The slow shaft of a servo gear unit takes torque from a gear wheel and hands it to the customer's machine, reversing, with peaks of 200 N m and a side load of 5 kN at the middle of its free end. Measured from its rear tip, a 20 mm bore taper bearing and a spacer fill the first 18 mm. The wheel follows from 18 to 45 mm, with a 28 mm bore and an 8 x 7 x 25 mm key. A 30 mm bore taper bearing sits from 67 to 87 mm, and a 30 mm lip seal runs from 96 to 103 mm. The free end is 25 k6 from 106 to 156 mm, with an 8 x 7 x 40 mm key and an M10 centre thread. The shaft goes in from the front, and all of it behind the front bearing must pass a 48 mm hole; the wheel and the rear bearing are already in the housing beyond that hole. The shaft runs in oil up to the seal; 2,000 a year.

The worst section is the inner end of the free end's keyseat, 20 mm from the load. I count only the 21 mm circle that the 4 mm deep seat leaves. Bending of 100 N m gives 110 MPa and 200 N m of torque gives 110 MPa in shear, 220 MPa combined. Quenched and tempered 42CrMo4 yields at 650 MPa or more, which leaves room for reversing and for the notch.

The diameters step 20, 28, 36, 30, 25. The 36 mm collar is a shoulder for the wheel on one side and for the front bearing on the other, and it passes the 48 mm hole. The wheel and the rear bearing go on from the rear.

The shaft is turned from both ends, and its seats are ground. That takes a 60 degree centre in each end. A plain M10 thread would give the front centre only the edge of its first turn to run on, so its mouth is countersunk at 60 degrees to 15 mm: a cone 4 mm deep before it meets the thread, with 16 mm of full thread left behind it. The three loaded shoulders, at wheel, front bearing and free end, get ground fillets of 0.6 mm instead of sharp corners. The 30 mm seat runs on to the free end, so the seal has a ground track.

CAD program (CadQuery, mm):

```python
"""Output shaft. Z runs forward along its axis, and the rear tip, from which the brief measures, is at Z = 45."""

from math import radians, tan
import cadquery as cq

LEAD_IN = 0.5
TIGHT = 0.02
CONE_FIT = 0.015
PITCH = {3: 0.5, 4: 0.7, 5: 0.8, 6: 1, 10: 1.5}  # ISO coarse threads
KEYS = {3: (3, 1.8, 1.4), 5: (5, 3, 2.3), 8: (7, 4, 3.3)}  # DIN 6885, by width: height, depth in shaft, depth in hub
TAPER_BEARINGS = {"30202": (15, 35, 11.75, 11, 10), "30204": (20, 47, 15.25, 14, 12), "33006": (30, 55, 20, 20, 16)}  # bore, outside, width, cone, cup
NECK_FACE = 137
SEAT_REAR = 45  # the shaft's rear tip
OUTPUT_WHEEL_AT, OUTPUT_WHEEL_WIDTH, OUTPUT_WHEEL_BORE, OUTPUT_COLLAR = 63, 27, 28, 36
OUTPUT_FILLET = 0.6
SHIM = 1
FLANGE_PILOT = 4
OUTPUT_SHIM_AT = NECK_FACE - FLANGE_PILOT - SHIM
OUTPUT_BEARING_AT = OUTPUT_SHIM_AT - TAPER_BEARINGS["33006"][2]
FLANGE_FACE = 151
SHAFT_END_D, SHAFT_END_LENGTH, SHAFT_END_THREAD = 25, 50, 22
SHAFT_END_FIT = 0.015
SHAFT_TIP = FLANGE_FACE + SHAFT_END_LENGTH
END_KEY, OUTPUT_KEY = (FLANGE_FACE + SHAFT_END_LENGTH / 2, 8, 40), (OUTPUT_WHEEL_AT + OUTPUT_WHEEL_WIDTH / 2, 8, 25)


def turned(profile):
    """A profile of (diameter, station) revolved about the Z axis."""
    return cq.Workplane("XZ").polyline([(d / 2, z) for d, z in profile]).close().revolve(360, (0, 0, 0), (0, 1, 0))


def drill_depth(size, thread):
    return thread + 3 * PITCH[size]


def drill_point(diameter):
    return diameter / 2 / tan(radians(70))


def tapped(station, size, thread):
    """A tapped hole on the axis, back from this station; the tap drill runs on past the thread."""
    core, depth = size - PITCH[size], drill_depth(size, thread)
    return turned([
        (0, station),
        (size, station),
        (size, station - thread),
        (core, station - thread),
        (core, station - depth),
        (0, station - depth - drill_point(core)),
    ])


def keyseat(key, shaft):
    station, width, length = key
    floor = cq.Plane(origin=(shaft / 2 - KEYS[width][1], 0, station), xDir=(0, 0, 1), normal=(1, 0, 0))
    return cq.Workplane(floor).slot2D(length, width - TIGHT).extrude(width)


def stepped(start, steps):
    """A shaft's outline from (diameter, end station) steps; the outer edge of each step, up or down, and both ends get a lead-in."""
    points, sizes = [], [0, *(d for d, _ in steps), 0]
    for (d, end), before, after in zip(steps, sizes, sizes[2:]):
        rear, front = min(LEAD_IN, (d - before) / 2), min(LEAD_IN, (d - after) / 2)
        points += [(d - 2 * rear, start), (d, start + rear)] if rear > 0 else [(d, start)]
        points += [(d, end - front), (d - 2 * front, end)] if front > 0 else [(d, end)]
        start = end
    return points


CENTRE_HOLE, THREAD_CENTRE = 4, 15  # 60 degree centres for turning and grinding: in the rear end, and in the mouth of the front end's thread


def centre_hole(station, way, diameter=CENTRE_HOLE):
    return turned([(0, station), (diameter, station), (0, station - way * diameter / 2 / tan(radians(30)))])


OUTPUT_STEPS = [(20 + CONE_FIT, OUTPUT_WHEEL_AT), (OUTPUT_WHEEL_BORE + TIGHT, OUTPUT_WHEEL_AT + OUTPUT_WHEEL_WIDTH), (OUTPUT_COLLAR, OUTPUT_BEARING_AT), (30 + CONE_FIT, FLANGE_FACE), (SHAFT_END_D + SHAFT_END_FIT, SHAFT_TIP)]
OUTPUT_SHOULDERS = [station for _, station in OUTPUT_STEPS[1:-1]]  # at the wheel, the front cone and the shaft end

part = turned([(0, SEAT_REAR), *stepped(SEAT_REAR, OUTPUT_STEPS), (0, SHAFT_TIP)])

# The inside corner is the smallest circle at each shoulder
for station in OUTPUT_SHOULDERS:
    level = cq.selectors.BoxSelector((-20, -20, station - 0.01), (20, 20, station + 0.01))
    part = part.edges(level).edges(cq.selectors.RadiusNthSelector(0)).fillet(OUTPUT_FILLET)

result = (
    part
    .cut(keyseat(OUTPUT_KEY, OUTPUT_WHEEL_BORE))
    .cut(keyseat(END_KEY, SHAFT_END_D))
    .cut(tapped(SHAFT_TIP, 10, SHAFT_END_THREAD))
    .cut(centre_hole(SEAT_REAR, -1))
    .cut(centre_hole(SHAFT_TIP, 1, THREAD_CENTRE))
)
```
